- Closes the top of a drone's rotor pod and keeps hair and fluff out of the gears.
- Datum: rotor axis, at the top edge of the pod's cover; z up, mm.
- Opening in the cover: drop shaped, about 7.8 in radius round the axis, drawn out to a blunt end 15.7 away on the motor's side. Its wall leans inward by about 0.4 per mm of height, 0.7 at the blunt end, so the cap can be put in from below and wedges.
- A drive post, 4 mm across, turns in the middle at up to 6,500 rpm.
- Gear wheel below: top face at z -3.8.
- Pinion: 2.2 across, 9.45 from the axis toward the blunt end, top at z -1.1.
- Propeller hub above: 7 mm across, underside at z 3.2, floating 0.15 either way.
- 240,000 a year.

The leaning wall does the locating. The cap's edge follows the same taper from z -1.3 to z 1.4 with 0.03 mm left for adhesive, so it wedges in the opening and can't be pushed out upward.

Round the post stands a neck with a 5 mm hole, about 0.5 mm clear all round. It rises to z 2.6, which leaves 0.45 mm under the hub at the worst of its float: a narrow way in for fluff, with nothing rubbing. A shallow groove circles the neck on top.

The underside is recessed. Over the pinion the ceiling is at z 0.4, 1.5 mm above it; nearer the axis, under the groove, it stays lower so that the roof keeps about 1.1 mm.

It is moulded in ABS, which bonds easily to a cover of the same plastic.

CAD program (build123d, mm):

```python
"""Pod cap. The pod's black top lies in the cover's taper; the wheel's post turns clear in its neck.

Drawn in its place on the drone: x outward from the drone's centre, z up from the floor.
The brief's datum is at x = ROTOR_X (120.21), y = 0, z = 29.8; the blunt end points to -x.
"""

import functools
import math
from build123d import *

ROTOR_SPACING = 170
ROTOR_X = ROTOR_SPACING / math.sqrt(2)
WALL, COVER = 1, 0.95  # the cap's roof over the pinion, and the wall of the pod's cover
POD_ROWS = [  # z, radius, x of the tail, half width of the tail
    (13, 12.55, 96.2, 4.2), (17, 12.35, 97, 4.15), (21, 11.8, 98.4, 4.1), (25.5, 10.6, 100.6, 4), (32, 7.9, 105, 3.7)]
CAP_CROWN = 31.2
CAP_TOP = 32.4
CAP_CEILING, CAP_NECK = 29.4, 5


def ruled(*wires):
    return Solid.make_loft(list(wires), ruled=True)


def slab(x0, x1, y0, y1, z0, z1):
    return Solid.make_box(x1 - x0, y1 - y0, z1 - z0, Plane((x0, y0, z0)))


def turned(points, x=0, y=0):
    """A body of revolution about an upright axis, from (radius, z) points."""
    return Pos(x, y) * Solid.revolve(Face(Wire.make_polygon([(r, 0, z) for r, z in points])), 360, Axis.Z)


def pilot(x, y, d, mouth, floor):
    """A round hole from mouth to floor, with a lead-in at its mouth; here it goes right through the neck."""
    way = math.copysign(1, floor - mouth)
    return turned([(0, mouth - way), (d / 2 + 0.3, mouth - way), (d / 2 + 0.3, mouth), (d / 2, mouth + 0.3 * way), (d / 2, floor), (0, floor)], x, y)


def even(rows, count):
    """Rows at even steps on curves through the given ones that never overshoot them."""
    steps = [math.hypot(b[0] - a[0], max(abs(v - u) for u, v in zip(a[1:], b[1:]))) for a, b in zip(rows, rows[1:])]
    rates = [[(v - u) / h for u, v in zip(a, b)] for a, b, h in zip(rows, rows[1:], steps)]
    slopes = [rates[0], *([2 * p * q / (p + q) if p * q > 0 else 0 for p, q in zip(a, b)] for a, b in zip(rates, rates[1:])), rates[-1]]
    out = []
    for i in range(count):
        s, k = i * sum(steps) / (count - 1), 0
        while k < len(steps) - 1 and s > steps[k]:
            s, k = s - steps[k], k + 1
        t, h = s / steps[k], steps[k]
        out.append([(1 + 2 * t) * (1 - t) ** 2 * a + t * (1 - t) ** 2 * h * p + t * t * (3 - 2 * t) * b + t * t * (t - 1) * h * q
                    for a, b, p, q in zip(rows[k], rows[k + 1], slopes[k], slopes[k + 1])])
    return out


def pod_ring(z, radius, tail, half, inset=0):
    """A drop shape: round about the rotor, drawn out over the motor to a blunt tail."""
    r, centre, corner = 2, Vector(ROTOR_X, 0, z), Vector(tail + 2, half - 2, z)
    way = corner - centre
    turn = math.atan2(way.Y, way.X) - math.acos((radius - r) / way.length)
    on = lambda c, size, a, s: (c.X + (size - inset) * math.cos(a), s * (c.Y + (size - inset) * math.sin(a)), z)
    bend = lambda s: [on(corner, r, a, s) for a in (turn, (turn + math.pi) / 2, math.pi)]
    return Wire([Edge.make_three_point_arc(on(centre, radius, turn, -1), on(centre, radius, 0, 1), on(centre, radius, turn, 1)),
                 Edge.make_line(on(centre, radius, turn, 1), bend(1)[0]), Edge.make_three_point_arc(*bend(1)), Edge.make_line(bend(1)[2], bend(-1)[2]),
                 Edge.make_three_point_arc(*bend(-1)[::-1]), Edge.make_line(bend(-1)[0], on(centre, radius, turn, -1))])


@functools.cache
def pod(inset=0):
    rows = even(POD_ROWS, 8)
    rows[0][0] -= 0.2 * inset
    rows[-1][0] += 0.02 * inset
    return Solid.make_loft([pod_ring(*row, inset * (1 + 0.15 * k / 7)) for k, row in enumerate(rows)])


def cap_recess():
    """It is deeper over the motor, where the crown is flat."""
    room = ruled(*[pod_ring(z, *POD_ROWS[-1][1:], inset) for z, inset in ((CAP_CEILING - 1, 0.95), (CAP_CROWN - WALL, 1.8))])
    return room.cut(turned([(0, CAP_CEILING), (6.9, CAP_CEILING), (7.6, CAP_CROWN), (0, CAP_CROWN)], ROTOR_X))


with BuildPart() as cap:
    add(pod(COVER + 0.03) & slab(100, 135, -12, 12, CAP_CEILING - 0.9, CAP_CROWN))
    add(cap_recess(), mode=Mode.SUBTRACT)
    add(turned([(3, CAP_CROWN + 0.2), (4.1, CAP_CROWN - 0.7), (5.2, CAP_CROWN - 0.7), (6.3, CAP_CROWN + 0.2)], ROTOR_X), mode=Mode.SUBTRACT)
    add(turned([(0, CAP_CEILING), (3.7, CAP_CEILING), (3.55, CAP_TOP - 0.3), (3.4, CAP_TOP), (0, CAP_TOP)], ROTOR_X))
    add(pilot(ROTOR_X, 0, CAP_NECK, CAP_CEILING, CAP_TOP), mode=Mode.SUBTRACT)

result = cap.part
```
